- Job: an arm that carries a tracked sprayer's frame on the beam inside each rubber track. Four per machine, 2,000 a year.
- Datum: the outer face and the bottom of the frame rail, a 50 × 80 × 4 box tube, 80 mm high. A cross member of the same height meets the rail's other side in line.
- Track beam: flat top 30 mm above the rail's bottom, sides at 151.7 and 298.3 mm from the rail, running parallel to it. Its top edges are rounded to 14.4 mm, so the flat runs from 166 to 284 mm.
- Load: 2.1 kN upward at the track's centre, 225 mm out, which is 470 N·m at the rail. In reverse, the track can also pull its beam rearward with 9.1 kN, which the side's two arms share: 4.55 kN each, also at the track's centre.
- The front pair also carries a bonnet tab and a rubber pad on a level top, 84 to 118 mm out.
- Room: track lugs pass overhead, so stay below 95 mm above the rail's bottom.
- Mud, washing and standing water.

The arm has to meet an 80 mm rail squarely and also sit on a beam 30 mm higher than the rail's bottom. I saw it from 80 × 80 × 4 box tube, 285 mm long, in S235 that welds to both. At full depth its top and bottom walls line up with the rail's, so bending passes straight through: 470 N·m gives about 17 MPa in the plain tube.

From 151.7 mm outward the lowest 30 mm is milled away. The tube then rests on the beam's top, and its shoulder meets the beam's side. The inverted U left there is the weakest section: 2.1 kN × 73 mm = 154 N·m, or 31 MPa. The notch's corner has a radius of 7.9 mm to soften the step.

The track's pull adds 4.55 kN rearward. Even if each arm bends alone, that is 1,020 N·m at the rail and 334 N·m at the notch, or about 37 and 20 MPa more. With the upward load this makes about 54 and 51 MPa, far below S235's yield of 235 MPa.

The tube ends 13 mm short of the beam's far side, where the beam's edge begins to round off, so that the weld can run round the ends of its side walls. An 8 mm hole in the bottom wall, 30 mm before the shoulder, lets water out.

The model, in CadQuery:

```python
"""Stub. Its notch sits on the track beam, and its bottom flange runs from the beam's side to the rail's bottom.

z runs outward from the rail's outer face, and y up from the tube's mid-height, 40 mm above the rail's bottom."""

import cadquery as cq

T6 = 6.35
TRACK_X = 450
BEAM_IN = 134
BEAM_TOP = 200
BEAM_OUT = BEAM_IN / 2 + T6
RAIL_TUBE = (50, 80, 4)
CROSS_TUBE = (80, 80, 4)
RAIL_X = 200
RAIL_TOP = 250
STUB_END = 510
STUB_ROOT = RAIL_X + RAIL_TUBE[0] / 2
STUB_NOTCH, STUB_NOTCH_R = (TRACK_X - BEAM_OUT - STUB_ROOT, BEAM_TOP - RAIL_TOP + CROSS_TUBE[1]), 7.9  # its shoulder from the rail, and its depth
STUB_DRAIN, STUB_DRAIN_D = STUB_NOTCH[0] - 30, 8


def tube(section, length):
    w, h, wall = section
    outer = cq.Workplane("XY").rect(w, h).extrude(length).edges("|Z").fillet(2 * wall)
    inner = cq.Workplane("XY").rect(w - 2 * wall, h - 2 * wall).extrude(length).edges("|Z").fillet(wall)
    return outer.cut(inner)


(shoulder, depth), low, long = STUB_NOTCH, -CROSS_TUBE[1] / 2, STUB_END - STUB_ROOT
notch = (
    cq.Workplane("YZ")
    .moveTo(low - depth, shoulder)
    .rect(2 * depth, 2 * long - shoulder, centered=False)
    .extrude(CROSS_TUBE[0], both=True)
    .edges("|X")
    .fillet(STUB_NOTCH_R)
)
drain = cq.Workplane("XZ").moveTo(0, STUB_DRAIN).circle(STUB_DRAIN_D / 2).extrude(-low)
stub = tube(CROSS_TUBE, long).cut(notch).cut(drain)

result = stub
```
